A drone's camera looks out through a round hood formed by two half shells, one plastic and one metal. This part closes the hood's end.

- Hood: 23 mm outside, about 1.2 mm wall, standing 9 mm out of the camera's body.
- A glass window, 22 mm across and 1 mm thick, rests on the hood's end face and has to be kept there.
- The two half shells should be held together at this end, where they have no screw.
- The lens front lies 1 mm behind the hood's end and sees a 94 degree cone.
- It sits at the front of a balanced, motor-steadied camera, so keep it light. It is glued on last.
- Grass and gravel, sun, -10 to 40 °C; stray reflections spoil the picture. 10,000 a year.

One closed ring can both trap the glass and bind the half shells, so it reaches 5 mm back over the hood. Its bore is 23.1 mm, which leaves a thin, even gap for glue. With 25.5 mm outside, the wall is 1.2 mm.

In front, a recess 22.2 mm wide and 1.05 mm deep takes the glass without squeezing it. A lip just under 1 mm thick covers its edge by 1.5 mm.

The mouth is then 19 mm. A 94 degree cone passes it if it starts no more than 9.5 / tan 47° = 8.9 mm behind the lip's front, which is 5.9 mm behind the lens front. I check that against the lens before cutting metal.

These are round, thin walls with close fits, so I turn the ring from 6061 tube, which wastes little. It is anodised black against reflections, and a 0.5 mm chamfer takes off the outer edge.

The part in CadQuery (millimetres):

```python
"""Lens ring. From the hood's end; it shuts the glass in."""

import cadquery as cq

HOOD_D = 23
RING_D, RING_L, RING_LIP, GLASS_D, GLASS_T = 25.5, 7, 2, 22, 1

RING_BORE, RING_MOUTH = HOOD_D + 0.1, GLASS_D - 3

r, bore, glass = RING_D / 2, RING_BORE / 2, GLASS_D / 2 + 0.1
back = RING_LIP - RING_L

result = (
    cq.Workplane("XZ")
    .polyline([
        (bore, back),
        (r, back),
        (r, RING_LIP - 0.5),
        (r - 0.5, RING_LIP),
        (RING_MOUTH / 2, RING_LIP),
        (RING_MOUTH / 2, GLASS_T + 0.05),
        (glass, GLASS_T + 0.05),
        (glass, 0),
        (bore, 0),
    ])
    .close()
    .revolve(360, (0, 0, 0), (0, 1, 0))
)
```
